Rain can creep down the thread of a water valve's adjusting screw into the spring's housing. A small ring between the housing's neck and the lock nut has to stop it.
- Screw: 3/8-16 UNC, 9.525 mm over the thread, passing through the ring.
- Below: flat neck, 14 mm across. Above: lock nut, 14.3 mm across flats.
- A loose rating tag, 0.38 mm thick with a 13.5 mm hole, hangs round the ring under the nut. It bends downward across the neck and so takes up 3.1 mm of the ring's height. It must swing freely and not be clamped.
- The nut is tightened by spanner after each adjustment, so the ring is squeezed and released many times.
- Outdoor use, no contact with drinking water.
- Height up to 6 mm.
- Needed: 60,000 a year.

The ring must yield enough to close on a thread and still carry a tightened nut. Nylon, PA6, does both and survives repeated squeezing. It is injection moulded in natural colour, in a grade stabilised against sunlight, because plain PA6 turns brittle outdoors.

An ordinary class 2A screw measures only 9.25 to 9.49 mm over its crests, so a bore of the thread's nominal size, 9.525 mm, would not touch it, and the thread's groove, nearly 1 mm deep, would stay open to the rain. The nut could not close it, because a ring this tall and thin spreads outward when squeezed. The top 2.5 mm of the bore is therefore narrowed to 8.2 mm, so that the screw presses its own thread into the nylon and fills the groove for one and a half turns. Below that the bore clears the screw: draft of 0.6° opens it from 9.58 mm to 9.63 mm at the bottom, which also helps it over the screw's end.

The ring is too smooth and tight to turn by hand. At assembly a collet driver screws it down to the neck before the tag goes on. Later it rises with the screw whenever that is turned out, so after each adjustment the nut is run down on it by spanner. The nut's face grips the nylon further out than the thread does, and so drives the ring down to the neck before it tightens. The tag is held up round the ring meanwhile, so that it is not caught beneath. Each time a screwdriver holds the screw still, at assembly through the hollow driver, because the tight ring would otherwise turn the screw with it and change the valve's setting.

Outside it is 12.7 mm, tapering slightly upward. That leaves the tag's 13.5 mm hole 0.4 mm free all round, while the wider nut keeps the tag from coming off. At 5.2 mm high, the ring leaves the bent tag 2.1 mm of play under the nut.

The model, in FreeCAD:

```python
"""Lock seal."""

from math import radians, tan
import FreeCAD as App
import Part
from FreeCAD import Vector

SCREW_D = 9.525
SEAL_D, SEAL_H = 12.7, 5.2
GRIP_D, GRIP_H = 8.2, 2.5  # the top of the bore, where the screw forms its own thread
MOULD_DRAFT = 0.6

lean = SEAL_H * tan(radians(MOULD_DRAFT))
grip_lean = GRIP_H * tan(radians(MOULD_DRAFT))

seal = Part.makeCone(SEAL_D / 2, SEAL_D / 2 - lean, SEAL_H)
bore = Part.makeCone(SCREW_D / 2 + lean, SCREW_D / 2 + grip_lean, SEAL_H - GRIP_H)
grip = Part.makeCone(GRIP_D / 2 + grip_lean, GRIP_D / 2, GRIP_H, Vector(0, 0, SEAL_H - GRIP_H))

result = seal.cut(bore).cut(grip)
Part.show(result)
```
